Design the tool shaft of a 24,000 rpm motor spindle. Z 0 is the HSK-F63 face, with Z running up into the machine.

**Outside:** nose nut M50 x 1.5 with a 48 pilot, up to Z 20, whose end is the rim of the 63 face and is ground in one with the shaft's; 50 mm bearings and spacer, Z 20 to 70; a fixed lip at Z 82, bore 57, on which the shaft must land after dropping 0.15 mm; shrunk-on rotor parts, 46 bore, Z 112 to 278; 40 mm bearings, Z 292 to 322; lock nut M40 x 1.5, 14 high. The fitter must hold it against turning.

**Inside:** claws needing a 26 bore, and a 33 groove from Z 45 to 61 with a 30° shoulder; above it the claws' spacer and spring, in a 26 bore up to a washer at Z 82 to 84; a 10.2 drawbar sealed by a 10 x 3 O-ring at Z 86, which the washer shuts in; a 28.37 spring pack seated at Z 92, pushing with up to 4.8 kN, fitted from above.

Torque is 12.7 Nm; the cutter pushes 800 N sideways at Z −135. Make 400 yearly.

Taper and claw shoulder wear with every tool change, while the rest needs a tough core. That points to 16MnCr5, turned and bored from both ends, case-hardened at the nose, ground and balanced.

Diameters step down both ways from a collar, so the front bearings go on over the nose and the rotor and rear bearings from the other end. Reliefs beside the bearing shoulders give the grinding wheel run-out. The rotor seat is 46.06 mm for its shrink fit.

The 64 mm collar starts at Z 82.15, which sets the 0.15 mm drop onto the lip. Flats 50 mm apart just above it take a spanner.

The section behind the nose thread is weakest in bending: 47.6 mm outside and 36.8 mm inside. There 800 N × 153.5 mm gives about 18 MPa. At the rear, the spring bore leaves 5.8 mm under the bearings.

CAD program (CadQuery, mm):

```python
"""Shaft."""

import math

import cadquery as cq

COVER_H = 12
NOSE_H = 52
HOUSING_H = 231
FACE_Z = 135  # gauge length of the holder
COVER_Z = FACE_Z + 6
NOSE_Z = COVER_Z + COVER_H
HOUSING_Z = NOSE_Z + NOSE_H
CARRIER_Z = HOUSING_Z + HOUSING_H
NOSE_TOP = 64
FRONT_BEARING, REAR_BEARING = (50, 72, 12, 6.35, 21), (40, 68, 15, 8.12, 17)  # 71910, 7008: bore, outside, width, ball, balls
FRONT_BEARING_Z, REAR_BEARING_Z, SPACER_H = NOSE_Z + 2, CARRIER_Z - 9, 26
SPACER_Z = FRONT_BEARING_Z + FRONT_BEARING[2]
ABUTMENT_Z = SPACER_Z + SPACER_H + FRONT_BEARING[2]
NOSE_NUT_H, NOSE_PILOT_R, ABUTMENT_R = FRONT_BEARING_Z - FACE_Z, 24, 28
JACKET_Z = NOSE_Z + NOSE_TOP
STATOR_SEAT = 48
CORE_Z = JACKET_Z + STATOR_SEAT
ROTOR_BORE = 46
ROTOR_SHRINK = 0.06
SUPPORT_H = 18
STACK_BORE_R = 14.2
SHAFT_L, SOCKET_DEPTH, SHOULDER, STACK_SEAT = 337, 25.5, math.tan(math.radians(30)), 92
TAPER = [(19 + (5 - depth) / 20, depth) for depth in (0, SOCKET_DEPTH - 3)]
SEAT_R = (ROTOR_BORE + ROTOR_SHRINK) / 2
RING_GRIP = 0.01  # the inner rings still grip at top speed
FRONT_R, REAR_R = (FRONT_BEARING[0] + RING_GRIP) / 2, (REAR_BEARING[0] + RING_GRIP) / 2
LANDING_GAP, LANDING_R, LANDING_T = 0.15, 32, 8
LANDING, FRONT_SHOULDER, REAR_SHOULDER = NOSE_Z + NOSE_TOP + LANDING_GAP - FACE_Z, ABUTMENT_Z - FACE_Z, REAR_BEARING_Z - FACE_Z
SHAFT_FLATS, SHAFT_FLAT_Z, SHAFT_FLAT_H, ROTOR_SHOULDER = 50, 94, 12, CORE_Z - SUPPORT_H - FACE_Z
NOSE_PILOT, FRONT_SEAT = [(NOSE_PILOT_R, 0), (NOSE_PILOT_R, 5)], [(FRONT_R, NOSE_NUT_H), (FRONT_R, FRONT_SHOULDER - 2)]
ROTOR_SEAT = [(SEAT_R, ROTOR_SHOULDER), (SEAT_R, REAR_SHOULDER - 0.3), (SEAT_R - 0.3, REAR_SHOULDER)]
REAR_SEAT = [(REAR_R, REAR_SHOULDER + 2), (REAR_R, 321)]
CLAW_SHOULDER, SPACER_SEAT = [(13, 45), (16.5, 45 + 3.5 * SHOULDER)], [(13, 61), (13, 84)]
STACK_BORE = [(STACK_BORE_R, STACK_SEAT), (STACK_BORE_R, SHAFT_L)]

# (radius, height) corners, from the nose to the rear end
OUTSIDE = [
    *NOSE_PILOT, (25, 6), (25, 17), (23.8, 17), (23.8, NOSE_NUT_H),
    *FRONT_SEAT, (24.7, FRONT_SHOULDER - 2), (24.7, FRONT_SHOULDER),
    (ABUTMENT_R, FRONT_SHOULDER), (ABUTMENT_R, LANDING), (LANDING_R, LANDING),
    (LANDING_R, LANDING + LANDING_T - 0.5), (LANDING_R - 0.5, LANDING + LANDING_T),
    (ABUTMENT_R, LANDING + LANDING_T), (ABUTMENT_R, ROTOR_SHOULDER),
    *ROTOR_SEAT, (19.7, REAR_SHOULDER), (19.7, REAR_SHOULDER + 2),
    *REAR_SEAT, (18.8, 321), (18.8, 324), (20, 324), (20, SHAFT_L - 1), (19, SHAFT_L),
]
INSIDE = [
    *TAPER, (18.6, SOCKET_DEPTH - 3), (18.6, SOCKET_DEPTH), (13, SOCKET_DEPTH),
    *CLAW_SHOULDER, (16.5, 61), *SPACER_SEAT,
    (7.6, 84), (7.6, 88), (5.3, 88), (5.3, STACK_SEAT), *STACK_BORE,
]

shaft = (
    cq.Workplane("XZ")
    .polyline(OUTSIDE + INSIDE[::-1])
    .close()
    .revolve(360, (0, 0, 0), (0, 1, 0))
)

flats = (
    cq.Workplane("XY", origin=(0, 0, SHAFT_FLAT_Z))
    .pushPoints([(-SHAFT_FLATS, 0), (SHAFT_FLATS, 0)])
    .rect(SHAFT_FLATS, SHAFT_FLATS)
    .extrude(SHAFT_FLAT_H)
)

result = shaft.cut(flats)
```
